- Closes the inner end of a running robot's knee joint and clamps its bearings' inner rings.
- Datum: the outer face of the inner-side bearing, z 0, with z pointing away from the joint.
- Bearing: 20 mm bore, 47 mm outside. Its inner ring turns with this part and is 28.6 mm across at the face; its outer ring stands still.
- Shaft: 20 mm, ending 0.2 mm below z 0, with an M8 thread on its axis for a countersunk screw.
- The other leg passes close by: stay below z 10, with nothing to catch.
- Road dust; 60 a year.

Only the inner ring may be touched. The cap therefore has a raised pad, 26 mm across and 0.5 mm high, inside that ring's 28.6 mm. The rim beyond it runs 0.5 mm clear of the standing outer ring and covers it to its full 47 mm against dust. As the shaft ends 0.2 mm short, the screw's pull goes into the ring and not the shaft's end.

All of this is round, so it is turned from 7075 bar in small batches.

The outside is a flat cone, from 2 mm high at the rim to 5.5 mm at the middle. That is enough to sink the M8 head, whose cone is 5 mm deep, and nothing stands out toward the other leg.

The model, in CadQuery:

```python
"""Knee cap."""

import cadquery as cq

CLEARANCE = {2: 2.4, 2.5: 2.9, 3: 3.4, 4: 4.5, 5: 5.5, 6: 6.6, 8: 9}  # ISO 273, medium
SUNK_HEAD = 2.24
BALL_BEARINGS = {"6801": (12, 21, 5), "6802": (15, 24, 5), "4204": (20, 47, 18)}  # ISO 15: bore, outside, width
KNEE_SHAFT, *KNEE_BEARING = BALL_BEARINGS["4204"]

r, rim, top = KNEE_SHAFT / 2, KNEE_BEARING[0] / 2, 5.5
cap = (
    cq.Workplane("XZ")
    .polyline([(0, 0), (r + 3, 0), (r + 3, 0.5), (rim, 0.5), (rim, 2), (r + 2, top), (0, top)])
    .close()
    .revolve(360, (0, 0), (0, 1))
    .faces(">Z")
    .workplane(origin=(0, 0, top))
    .cskHole(CLEARANCE[8], 8 * SUNK_HEAD, 90)
)

result = cap
```
